Two of these hold the ball bearings of a robot arm's elbow, one inside each side plate; 300 are needed a year.

- Datum: the elbow axis and the side plate's inner face.
- The bearing measures 8 × 16 × 5 mm and lies against the side plate, whose 12.6 mm hole still overlaps its outer ring.
- Four M3 screws come through the plate at 8 mm to either side of the axis and 8 mm above and below it.
- A cross block ends 18 mm below the axis. It has a notch 12.4 mm wide and 4.4 mm deep, centred under the axis, to locate this piece before the screws go in.
- Turning parts pass 5.5 mm from the plate.
- The plate's edges, not to be passed, are 22.7 mm either side of the axis at the bottom, 18.8 mm at the axis and 14 mm at the top, 16 mm above it.
- Radial load: up to 70 N.

Only 5.5 mm lies between the side plate and the turning parts, so the block is 5 mm thick, exactly the bearing's width. There is no room for a lip. The seat goes straight through, and the side plate stops the outer ring.

The seat is bored after printing to 15.96 mm, 0.04 mm under the bearing. A tighter fit would strain the thin walls: the screws' inserts sit 11.3 mm from the axis, which leaves 11.3 − 8 − 2 = 1.3 mm of plastic beside the seat. For the same reason the bearing goes in first and backs that wall while the inserts are melted in. At 70 N the seat's pressure is 70/(16 × 5) = 0.9 MPa, low for PETG.

A tongue, 12 × 4 mm with chamfered corners, drops into the cross block's notch and holds the piece until its screws are in. The outline follows the side plate's edge. It prints flat, with the seat upright.

The model, in build123d:

```python
"""Elbow bearing block. The elbow axis runs along y at x = 0, z = 110; the side plate's inner face is at y = 5."""

import math
from build123d import *

UPPER_ARM = 110  # from the arm's shoulder axis, at z = 0, up to the elbow axis
PRESS, LIGHT_PRESS = 0.08, 0.04  # a bearing over its bored seat; the light fit is for thin walls and for seats that lie across the layers
TONGUE, TONGUE_PLAY = (12, 4), 0.4  # wide, high; keys a bearing block into the piece that it stands on, until the side plate's screws fix it
LEAD_IN = 0.4
BEARINGS = {"6805": (25, 37, 7, 28.8), "6900": (10, 22, 6, 13.8), "688": (8, 16, 5, 10.6),
            "6800": (10, 19, 5, 12.9), "6702": (15, 21, 4, 17)}  # bore, outside, width, inner ring
SEATS = {size: round(outside - (LIGHT_PRESS if size in ("688", "6800") else PRESS), 2) for size, (_, outside, *_) in BEARINGS.items()}
ARM_EDGE = [(17, -14), (26.3, 50), (14, 126)]  # the arc of the plates' rear edge
BRIDGE_Z = (59, 92)
CAP_SQUARE = 16
SUB = Mode.SUBTRACT
STANDING = (Align.CENTER, Align.CENTER, Align.MIN)
X, Y, Z = Vector(1, 0, 0), Vector(0, 1, 0), Vector(0, 0, 1)


def place(axis, spot, at, way=1):
    """A place on the line through spot, with its z along the axis or against it."""
    point = {"x": (at, *spot), "y": (spot[0], at, spot[1]), "z": (*spot, at)}[axis]
    return Plane(point, x_dir=Y if axis == "x" else X, z_dir={"x": X, "y": Y, "z": Z}[axis] * way).location


def side(y):
    """The plane of a side view; its sketches are extruded toward -y."""
    return Plane.XZ.offset(-y)


def grid(centre, wide, high=None):
    return [(centre[0] + i * wide / 2, centre[1] + j * (high or wide) / 2) for i in (-1, 1) for j in (-1, 1)]


def bosses(axis, spots, d, start, end, mode=Mode.ADD):
    with Locations(*[place(axis, spot, min(start, end)) for spot in spots]):
        Cylinder(d / 2, abs(end - start), align=STANDING, mode=mode)


def holes(axis, spots, d, start, end):
    bosses(axis, spots, d, start, end, SUB)


def countersinks(axis, spots, d, mouth, way, depth):
    with Locations(*[place(axis, spot, mouth, way) for spot in spots]):
        Cone(d / 2, d / 2 - depth, depth, align=STANDING, mode=SUB)


def seat(axis, spot, d, mouth, floor):
    """A bore with a lead-in at its mouth."""
    holes(axis, [spot], d, mouth, floor)
    countersinks(axis, [spot], d + 2 * LEAD_IN, mouth, math.copysign(1, floor - mouth), LEAD_IN)


def insert_holes(axis, spots, screw, mouth, floor):
    holes(axis, spots, screw + 1, mouth, floor)


def tongue(x, z, ys, mode=Mode.ADD):
    """A key that hangs from the height z, or the notch that takes it."""
    wide, high = (size + TONGUE_PLAY * (mode == SUB) for size in TONGUE)
    with BuildSketch(side(max(ys))) as key:
        with Locations((x, z - high / 2)):
            Rectangle(wide, high)
        if mode != SUB:
            chamfer(key.vertices().group_by(Axis.Y)[0], 1)
    extrude(key.sketch, abs(ys[1] - ys[0]), mode=mode)


ELBOW_AXIS = (0, UPPER_ARM)
CAP_SCREWS = grid(ELBOW_AXIS, CAP_SQUARE)
ELBOW_BEARING = BEARINGS["688"][2]


def arm_outline(bottom, top, half=30):
    """The side plates' outline between two heights."""
    with BuildSketch() as outline:
        with BuildLine():
            rear = ThreePointArc(*ARM_EDGE)
            front = ThreePointArc(*[(-x, z) for x, z in ARM_EDGE])
            Line(rear @ 0, front @ 0)
            Line(rear @ 1, front @ 1)
        make_face()
        with Locations((0, (bottom + top) / 2)):
            Rectangle(2 * half, top - bottom, mode=Mode.INTERSECT)
    return outline.sketch


with BuildPart() as holder:
    extrude(side(ELBOW_BEARING) * arm_outline(BRIDGE_Z[1], ARM_EDGE[2][1]), ELBOW_BEARING)
    tongue(0, BRIDGE_Z[1], (0, ELBOW_BEARING))
    seat("y", ELBOW_AXIS, SEATS["688"], ELBOW_BEARING, 0)
    insert_holes("y", CAP_SCREWS, 3, 0, ELBOW_BEARING)

result = holder.part
```
